One shaft runs through the whole servo motor, up to 7,500 rpm. Stations are in mm rearward from the mounting face.

- -20 to 0: customer's hub, 9 k6, plain, with an M3 centre hole.
- About 6.6: lip of a 12 mm seal.
- 10.5 to 18.5: bearing, bore 12, pressed on from the front.
- 27.5 to 80: two steel rotor hubs, bore 14.000 to 14.005, 22.6 over their flats. A 3 mm disc, bore 14.1, lies at each end, with a DIN 471 ring 0.3 behind the rear one.
- 93.4 to 108.4: brake hub, bore 13, sliding, key 5 x 5 x 14 centred at 100.5.
- 121.5 to 129.5: bearing, bore 10, then a 0.3 shim and a DIN 471 ring.
- 134, shaft's end: encoder taper 7 mm, 1:3, drawn in by an M3 screw.

Peak torque is 4.4 N m, brake torque 2.2, and 210 N pull sideways at -10. Yearly need: 1,500.

C45 is strong enough and can be hardened where the seal runs. At the root of the 9 mm end the load gives 210 × 10 / 71.6 = 29 MPa in bending, and peak torque gives 31 MPa in torsion.

The shaft is turned from both ends, with its steps falling away from a 16 mm collar at 18.5 to 24.5. The front bearing and the first disc stop against it. Journals and seats are then ground between centres. At the rear this is a plain 60 degree centre, at most 6 mm wide; the encoder's taper is bored last, true to the ground journals, and removes it.

The rotor seat is 14.015 to 14.02, so the hubs are 0.01 to 0.02 tight. Even 0.01 gives about 46 MPa of pressure, which holds some 90 N m by friction, and no key is needed there.

Behind it the 12.98 mm brake seat lets the hub slide, and its end is the rear bearing's shoulder. The front journal is 12.01, but only 11.98 under the seal, so the bearing passes that hardened track without scoring it.

CAD program (CadQuery, mm):

```python
"""Shaft."""

import math
import cadquery as cq

LEAD_IN = 0.4
PITCH = {2.5: 0.45, 3: 0.5}
DRILL_POINT = 118
RING_14, RING_10 = (14, 13.4, 1, 1.1), (10, 9.6, 1, 1.1)
RING_ROOM = 0.3  # the ring behind the rear disc stands clear of it
SHIM_T = 0.3
FRONT_BEARING, FRONT_BEARING_Y = (12, 28, 8), 10.5  # 6001
FRONT_BEARING_END = FRONT_BEARING_Y + FRONT_BEARING[2]
BRAKE_WALL_Y = 120
LIP_T = 1.5
REAR_BEARING, REAR_BEARING_Y = (10, 26, 8), BRAKE_WALL_Y + LIP_T  # 6000
REAR_BEARING_END = REAR_BEARING_Y + REAR_BEARING[2]
REAR_RING_Y = REAR_BEARING_END + SHIM_T
SHEET, SHEETS, STACK_Y = 0.35, 150, 27.5
STACK_L = SHEET * SHEETS
STACK_END = STACK_Y + STACK_L
SHAFT_END_D = 9
SHAFT_END_L = 20
COLLAR_D = 16
SEAT_D = 14
SEAT_PRESS = 0.02
BRAKE_SEAT_D, BRAKE_SEAT_Y, SLIP_PLAY = 13, 92, 0.02  # its end is the rear bearing's shoulder
JOURNAL_PRESS, SHAFT_REAR_Y = 0.01, 134
TRACK_D, TRACK_END = FRONT_BEARING[0] - SLIP_PLAY, 9.5  # the bearing slides over the seal's track without scoring it
CENTRE_HOLE, CENTRE_MOUTH_D = (3, 9, 11), 4  # M3, threaded 9 deep and drilled 11 deep, with a 60 degree mouth
TAPER_D, TAPER_L, TAPER, TAPER_PILOT_D, TAPER_PILOT_L = 7, 5.4, 1 / 3, 5, 6
ENCODER_THREAD = (3, 13.5, 15)
KEY_W = 5
KEY_L = 14
KEY_DEPTH = 3
KEY_Y = 100.5
DISC_T = 3
ROTOR_RING_Y = STACK_END + DISC_T + RING_ROOM


def ring_groove(ring, start):
    """From where to where the groove lies for a ring that begins there, and its diameter."""
    _, diameter, thickness, width = ring
    return start + (thickness - width) / 2, start + (thickness + width) / 2, diameter


SHAFT_GROOVES = [ring_groove(RING_10, REAR_RING_Y), ring_groove(RING_14, ROTOR_RING_Y)]
COLLAR = (COLLAR_D, FRONT_BEARING_END, STACK_Y - DISC_T)
FRONT_STEPS = [(FRONT_BEARING[0] + JOURNAL_PRESS, COLLAR[1], 0), (SHAFT_END_D, 0, -SHAFT_END_L)]
REAR_STEPS = [(SEAT_D + SEAT_PRESS, COLLAR[2], BRAKE_SEAT_Y), (BRAKE_SEAT_D - SLIP_PLAY, BRAKE_SEAT_Y, REAR_BEARING_Y), (REAR_BEARING[0] + JOURNAL_PRESS, REAR_BEARING_Y, SHAFT_REAR_Y)]
TAPER_BORE = [(TAPER_D / 2, SHAFT_REAR_Y), ((TAPER_D - TAPER * TAPER_L) / 2, SHAFT_REAR_Y - TAPER_L)]


def shaft_outline(steps):
    """From the shaft's end to the collar, with a lead-in on each step; a low step is all lead-in."""
    points = []
    for d, start, end in reversed(steps):
        if not points or d / 2 - points[-1][0] > 2 * LEAD_IN:
            points.append((d / 2 - LEAD_IN, end))
        points += [(d / 2, end - math.copysign(LEAD_IN, end - start)), (d / 2, start)]
    return points


def turned(points):
    """A closed section of (radius, z), turned about the shaft's axis."""
    return cq.Workplane("XZ").polyline(points).close().revolve(360, (0, 0, 0), (0, 1, 0))


def turned_solid(points):
    """A turned section from (radius, z), closed along the axis."""
    return turned([(0, points[0][1]), *points, (0, points[-1][1])])


def groove(start, end, diameter, seat):
    return turned([(diameter / 2, start), (seat / 2, start), (seat / 2, end), (diameter / 2, end)])


def point_length(diameter):
    return diameter / 2 / math.tan(math.radians(DRILL_POINT / 2))


def core_drill(size):
    return size - PITCH[size]


def drill(z, inward, diameter, depth):
    """A pointed hole on the axis, sunk from z; inward is 1 from the front and -1 from the rear."""
    return turned([
        (0, z),
        (diameter / 2, z),
        (diameter / 2, z + inward * depth),
        (0, z + inward * (depth + point_length(diameter))),
    ])


def tap(z, inward, thread):
    size, depth, drilled = thread
    core = core_drill(size)
    return turned([
        (0, z),
        (size / 2, z),
        (size / 2, z + inward * depth),
        (core / 2, z + inward * depth),
        (core / 2, z + inward * drilled),
        (0, z + inward * (drilled + point_length(core))),
    ])


collar = [(COLLAR_D / 2, COLLAR[1]), (COLLAR_D / 2, COLLAR[2])]
shaft = turned_solid(shaft_outline(FRONT_STEPS) + collar + shaft_outline(REAR_STEPS)[::-1])
shaft = shaft.cut(groove(0, TRACK_END, TRACK_D, COLLAR_D))
for ring in SHAFT_GROOVES:
    shaft = shaft.cut(groove(*ring, COLLAR_D))

centre_mouth = [(CENTRE_MOUTH_D / 2, -SHAFT_END_L), (1, -SHAFT_END_L + (CENTRE_MOUTH_D / 2 - 1) * math.sqrt(3))]
shaft = shaft.cut(tap(-SHAFT_END_L, 1, CENTRE_HOLE)).cut(turned_solid(centre_mouth))

# taper 1:3 and thread for the encoder
shaft = (
    shaft.cut(drill(SHAFT_REAR_Y, -1, TAPER_PILOT_D, TAPER_PILOT_L))
    .cut(turned_solid(TAPER_BORE))
    .cut(tap(SHAFT_REAR_Y, -1, ENCODER_THREAD))
)

keyway = (
    cq.Workplane(cq.Plane(origin=(0, BRAKE_SEAT_D / 2 - KEY_DEPTH, KEY_Y), xDir=(0, 0, 1), normal=(0, 1, 0)))
    .slot2D(KEY_L, KEY_W)
    .extrude(KEY_W)
)

result = shaft.cut(keyway)
```
